Last gear and output shaft in one, for a micro servo whose users stall it and push arms on by thumb. Heights are from the gear's lower face, in mm.

- Driven 3.44:1 by a 9-tooth pinion, module 0.3, 20 degrees, shifted outward 0.45 module, at 6.0 centres.
- 0.216 N m at stall, 10.8 N sideways from the arm, 50 N down the shaft.
- Below: the potentiometer's 1.4 shaft, of 50 HRC, enters to 3.3. It is round up to 1.3 and has flats 1.0 across from 1.5. It must turn with the gear and take the push.
- Above: a bush of 5.0 bore from 4.7 to 6.3, then a 5.4 hole up to 6.8.
- Arms: 4.8 spline with 20 teeth, from 8.1 to 11.1, M2.5 screw.
- Two fixed lugs, undersides at 3.5, radius 3.15 outward, must stop it 100 degrees each way.
- Room round the wheel: 10.0 diameter.
- 1,000,000 a year.

Wheel, stop, journal and spline all carry the stall torque, so I keep them in one piece of 420 stainless. Metal injection moulding forms the teeth, the spline and both holes; only the turned faces and the M2.5 thread are cut afterwards.

The wheel has 31 teeth and a 3.2 mm face for 216 / 4.65 = 46 N. Its teeth are shifted inward to match the pinion. The stop nub stands over one filled tooth gap, on the side that never meshes, and rises to 4.4 mm, 0.9 mm past the lugs' undersides.

The shaft bottoms in a blind seat, which carries the 50 N. Six lands, 0.015 mm tight, hold it against bending, and two flats deeper in turn it. As sintered, so small a hole varies by some 0.02 mm either way, more than that press, so the seat is moulded undersize and a hardened punch then sizes its lands and flats. Above the seat 2.3 mm of solid metal remains under the screw's hole. A 5.6 mm collar ends 0.2 mm below the bush, so a pull on the arm is caught there.

CAD program (CadQuery, mm):

```python
"""Output gear, built up from its lower face, z = 0.

CEILING_Z (the bush's lower end), OUTPUT_Z, OUTPUT_TOP, POT_SHAFT_TOP and POT_FLATS_Z are heights from the case bottom, 21.7 below that face.
"""

import math
import cadquery as cq

CEILING_Z = 26.4
LEAD_IN = 0.15
STAGE_4 = (0.3, 9, 31, 3.53, 9.63)
PRESSURE_ANGLE, SHIFT, BACKLASH, ROOT_FILLET = 20, 0.45, 0.02, 0.35  # pinions are shifted outward, wheels inward; shift and fillet in modules
RUN_PLAY = 0.02
END_PLAY = 0.1
BREAK = 0.1
SEAT_PRESS = 0.015
POT_SHAFT_D = 1.4
POT_SHAFT_TOP = 25.0
POT_FLATS = 1.0
POT_FLATS_Z = 23.2
OUTPUT_Z, OUTPUT_FACE, OUTPUT_TOP = 21.7, 3.2, 32.8
SPLINE_D, SPLINE_ROOT_D, SPLINE_L, SPLINE_TEETH, SPLINE_CHAMFER = 4.8, 4.3, 3.0, 20, 0.2
SPLINE_GAP_TOP, SPLINE_GAP_FOOT, NECK_D, NECK_L = 0.5, 0.15, 4.4, 1.2
ARM_THREAD_D, ARM_THREAD_PITCH, ARM_THREAD_L, ARM_PILOT_L = 2.5, 0.45, 4.0, 5.5
BUSH_BORE = 5.0
COLLAR_D, JOURNAL_D = 5.6, BUSH_BORE - RUN_PLAY
NUB_W = 1.1
STOP_H = 1.2


def polar(radius, angle):
    return radius * math.cos(angle), radius * math.sin(angle)


def root_d(module, teeth, shift):
    return module * (teeth - 2.5 + 2 * shift)


def half_tooth(radius, module, teeth, shift):
    """Half the angle that an involute tooth takes up at a radius; the flank is radial under the base circle."""
    alpha, pitch_r = math.radians(PRESSURE_ANGLE), module * teeth / 2
    roll = math.acos(min(1, pitch_r * math.cos(alpha) / radius))
    thickness = module * (math.pi / 2 + 2 * shift * math.tan(alpha)) - BACKLASH
    return thickness / (2 * pitch_r) + math.tan(alpha) - alpha - math.tan(roll) + roll


def around(tool, count, start=0):
    """Copies of a solid, turned about Z in equal steps."""
    shape = tool.val()
    return cq.Workplane("XY").polarArray(0, start, 360, count).eachpoint(lambda loc: shape.moved(loc))


def tooth_gaps(module, teeth, shift, tip_d, height):
    """All tooth gaps of a gear, open to the outside and filleted at the root, with a tooth on +X."""
    root, rim, blend = root_d(module, teeth, shift) / 2, tip_d / 2 + module / 20, ROOT_FILLET * module
    foot = module * teeth / 2 * math.cos(math.radians(PRESSURE_ANGLE))

    def gap(r):
        return polar(r, math.pi / teeth - half_tooth(r, module, teeth, shift))

    def flank(k):
        return gap(foot + k * (rim - foot))

    floor = gap(root + blend)[1] - blend
    one = (
        cq.Workplane("XY")
        .moveTo(root, 0)
        .lineTo(root, floor)
        .tangentArcPoint(gap(root + blend), relative=False)
        .lineTo(*flank(0))
        .threePointArc(flank(0.1), flank(0.3))
        .threePointArc(flank(0.6), flank(1))
        .lineTo(rim + module, 0)
        .mirrorX()
        .extrude(height)
    )
    return around(one, teeth, 180 / teeth)


def output_profile():
    """The outline from the lower face up: wheel, thrust collar, journal, neck, spline."""
    tip, top = STAGE_4[4], OUTPUT_TOP - OUTPUT_Z
    # The gear bottoms on the potentiometer's shaft, so both its end plays lie over the collar.
    collar = CEILING_Z - 2 * END_PLAY - OUTPUT_Z
    journal, spline = top - SPLINE_L - NECK_L, top - SPLINE_L
    return [(tip, 0), (tip, OUTPUT_FACE), (COLLAR_D, OUTPUT_FACE), (COLLAR_D, collar), (JOURNAL_D, collar), (JOURNAL_D, journal - BREAK),
            (JOURNAL_D - 2 * BREAK, journal), (NECK_D, journal), (NECK_D, spline), (SPLINE_D, spline),
            (SPLINE_D, top - SPLINE_CHAMFER), (SPLINE_D - 2 * SPLINE_CHAMFER, top)]


def toothed_output(profile):
    """A round blank with the wheel's teeth, the stop nub and the spline's grooves."""
    module, _, teeth, _, tip = STAGE_4
    top = OUTPUT_TOP - OUTPUT_Z
    blank = (
        cq.Workplane("XZ")
        .polyline([(d / 2, z) for d, z in [(0, 0), *profile, (0, top)]])
        .close()
        .revolve(360, (0, 0, 0), (0, 1, 0))
    )
    # The nub stands over a filled tooth gap, on the side that never comes into mesh.
    nub_h = OUTPUT_FACE + STOP_H
    nub = (
        cq.Workplane("XY")
        .circle(tip / 2)
        .extrude(nub_h)
        .intersect(cq.Workplane("XY").box(tip, NUB_W, nub_h, centered=(False, True, False)).translate((-tip, 0, 0)))
    )
    groove = (
        cq.Workplane("XY", origin=(0, 0, top))
        .polyline([(SPLINE_ROOT_D / 2, -SPLINE_GAP_FOOT / 2), (SPLINE_D / 2, -SPLINE_GAP_TOP / 2),
                   (SPLINE_D / 2, SPLINE_GAP_TOP / 2), (SPLINE_ROOT_D / 2, SPLINE_GAP_FOOT / 2)])
        .close()
        .extrude(-SPLINE_L)
    )
    return (
        blank.cut(tooth_gaps(module, teeth, -SHIFT, tip, OUTPUT_FACE))
        .union(nub)
        .cut(around(groove, SPLINE_TEETH))
    )


def flats(across, bottom, top):
    """What two flats take off the potentiometer's shaft; each runs out at 45 degrees below."""
    return (
        cq.Workplane("YZ")
        .polyline([(across / 2, bottom), (across, bottom - across / 2), (across, top), (across / 2, top)])
        .close()
        .extrude(POT_SHAFT_D, both=True)
        .mirror("XZ", union=True)
    )


def shaft_seat():
    """The blind hole that the potentiometer's shaft bottoms in. The hard shaft beds into six lands, which carry the bending, and two flats, which turn it."""
    depth = POT_SHAFT_TOP - OUTPUT_Z
    lead_in = cq.Solid.makeCone(POT_SHAFT_D / 2 + LEAD_IN, POT_SHAFT_D / 2 - BREAK, BREAK + LEAD_IN)
    return (
        cq.Workplane("XY")
        .polygon(6, POT_SHAFT_D - SEAT_PRESS, circumscribed=True)
        .extrude(depth)
        .union(cq.Workplane(obj=lead_in))
        .cut(flats(POT_FLATS - SEAT_PRESS, POT_FLATS_Z + 2 * BREAK - OUTPUT_Z, depth))
    )


gear = (
    toothed_output(output_profile())
    .faces(">Z").workplane()
    .cskHole(ARM_THREAD_D, ARM_THREAD_D + 2 * BREAK, 90, ARM_THREAD_L)
    .faces(">Z").workplane()
    .hole(ARM_THREAD_D - ARM_THREAD_PITCH, ARM_PILOT_L)
    .cut(shaft_seat())
)

result = gear
```
